Above the shaft coupling of a small linear axis, the motor housing is open. A removable cover is needed there, which also clamps one end of a thin dust strip.

Datum: x from the joint between housing and slide body, z from the strip's upper face.

- The housing's top lies at z −0.05 from x −36 to 0, and is flat over 48 mm of width. At x −36 it steps up to z 5.5.
- The strip is 30 wide and 0.1 thick, and reaches in to x −8.5. It lies in a bed 0.05 deep in the housing's top, and has 3.4 mm holes for the screws at x −4.
- M3 threads: x −27, y ±15.5, and x −4, y ±9.5. The screws have 6.9 mm flanged heads, 1.65 high, which must not stand proud.
- The slide's side covers start at x 0.3 with their tops at z 0. The joint must be hidden, without pressing on them.
- Service staff remove it to reach the coupling. 1,500 a year.

A flat piece with four holes, at 1,500 a year, needs no tooling: it is milled from 6061-T6 bar, then turned over and faced to thickness.

The thickness is 5.5 mm, so the top runs level with the housing's step. The width of 48 mm uses all of the flat. A 0.1 mm gap at the step keeps the lid from jamming there.

The strip stands 0.05 mm above the housing, so the lid bears on it first and the two screws at x −4 clamp it. Counterbores 8 mm wide and 3.5 mm deep sink the heads and leave 2 mm of metal under them.

At the front the lid runs 1 mm past the joint and hides the gap. That lip is relieved by 0.4 mm underneath, so it can't press on the side covers.

The part in CadQuery (millimetres):

```python
"""Housing lid."""

import cadquery as cq

CLEARANCE = {2.5: 2.9, 3: 3.4, 4: 4.5}
BODY_H = 40.5
STRIP_SCREW_Y = 9.5
GUARD_RELIEF = 0.4  # under the front lip, where it reaches over the side covers
HOUSING_H = 46
LID_X0, LID_X1, LID_W, LID_R = -36, 1, 48, 3.5
LID_T = HOUSING_H - BODY_H
LID_GAP = 0.1
LID_FRONT_X = -4
LID_SCREWS = [(x, s * y) for x, y in ((-27, 15.5), (LID_FRONT_X, STRIP_SCREW_Y)) for s in (-1, 1)]
COVER_CBORE_D, COVER_FLOOR = 8, 2  # counterbore's width, and the metal left under the screw heads

relief = cq.Workplane("XY").box(LID_X1, LID_W, GUARD_RELIEF, centered=(False, True, False))

lid = (
    cq.Workplane("XY", origin=(LID_X0 + LID_GAP, 0, 0))
    .box(LID_X1 - LID_X0 - LID_GAP, LID_W, LID_T, centered=(False, True, False))
    .edges("|Z and >X")
    .fillet(LID_R)
    .cut(relief)
    .faces(">Z")
    .workplane(origin=(0, 0, LID_T))
    .pushPoints(LID_SCREWS)
    .cboreHole(CLEARANCE[3], COVER_CBORE_D, LID_T - COVER_FLOOR)
)

result = lid
```
